A ball screw is held endways by two angular contact bearings, 12 x 28 x 8, side by side in a 28 mm bore. The cap closes that bore and keeps the outer rings from moving. It must clamp the rings themselves, whatever the tolerances.

The housing's end face is 60 square and is the datum. The outer ring lies 2.0 below it and measures 17.2 inside. The inner ring and the 16 mm screw turn and must stay free. At the end of travel the nut's screw heads come within 16 of the datum face, so everything on the cap has to stay below that.

The servo can push with 1,070 N at its peak, in either direction. Each machine has two such screws, which makes 400 caps a year.

If the flange touched the housing first, the rings could stay loose. So the cap's spigot is 2.8 mm long for a recess of 2.0: it lands on the outer ring while the flange still stands 0.8 mm off, and the screws' force goes into the bearings.

That gap is for bearings of full width. Each may be 0.12 mm narrow, or 0.25 if it's made for pairing, so the ring can lie up to 2.5 deep; a spigot of 2.2 mm would then end 0.3 short of it and leave the rings loose. At 2.8 mm the flange still stands 0.3 off, which is left for the machining of cap and housing.

The spigot is 27.9 mm across, easy in the 28 mm bore, with a 22 mm hole through it. It presses only on the outer ring and clears the screw by 3 mm all round.

The flange is 44 mm square and 8 mm thick. Four M4 screws at ±17 mm share the 1,070 N, 268 N each. With the gap and the 4 mm heads the cap reaches 12.8 mm from the housing, so the nut's screws stop 3.2 mm short of it.

It's a plain milled piece in aluminium 6061, anodised. A steel one would gain nothing at this load.

The model, in build123d:

```python
"""Bearing cap. z = 0 is the flange's underside, 0.8 mm off the housing's end face with bearings of full width; the spigot points down, into the bore."""

from build123d import *

RIGHT, LEFT, BACK, FRONT, UP, DOWN = (Vector(v) for v in ((1, 0, 0), (-1, 0, 0), (0, 1, 0), (0, -1, 0), (0, 0, 1), (0, 0, -1)))
METRIC = {2: (0.4, 2.4, 4.4, 3.8, 1.5), 2.5: (0.45, 2.9, 5.2, 4.5, 2), 3: (0.5, 3.4, 6.5, 5.5, 2.5), 4: (0.7, 4.5, 8, 7, 3),
          5: (0.8, 5.5, 10, 8.5, 4), 6: (1, 6.6, 11, 10, 5), 8: (1.25, 9, 14.5, 13, 6), 12: (1.75, 13, 20, 18, 10)}
HOUSING_L = 78
SHOULDER_Z = 76
CAP, CAP_T, CAP_GAP, CAP_SCREWS = 44, 8, 0.8, [(x, y) for x in (-17, 17) for y in (-17, 17)]


def rounds(points, way, d, length, mode=Mode.ADD):
    """Cylinders that start at the points and run that way."""
    with Locations(*[Plane(origin=p, z_dir=way).location for p in points]):
        Cylinder(d / 2, length, align=(Align.CENTER, Align.CENTER, Align.MIN), mode=mode)


def drilled(points, way, d, depth):
    rounds(points, way, d, depth, Mode.SUBTRACT)


def cleared(points, way, m, depth, sink=0):
    """Clearance holes for screws, counterbored by sink."""
    drilled(points, way, METRIC[m][1], depth)
    if sink:
        drilled(points, way, METRIC[m][2], sink)


def at_z(z, points):
    return [(x, y, z) for x, y in points]


with BuildPart() as cap:
    with BuildSketch():
        RectangleRounded(CAP, CAP, 5)
    extrude(amount=CAP_T)
    rounds([(0, 0, 0)], DOWN, 27.9, HOUSING_L - SHOULDER_Z + CAP_GAP)  # presses the outer rings before the flange can seat, even if both bearings are 0.25 mm narrow
    drilled([(0, 0, CAP_T)], DOWN, 22, CAP_T + HOUSING_L - SHOULDER_Z + CAP_GAP)
    cleared(at_z(0, CAP_SCREWS), UP, 4, CAP_T)

result = cap.part
```
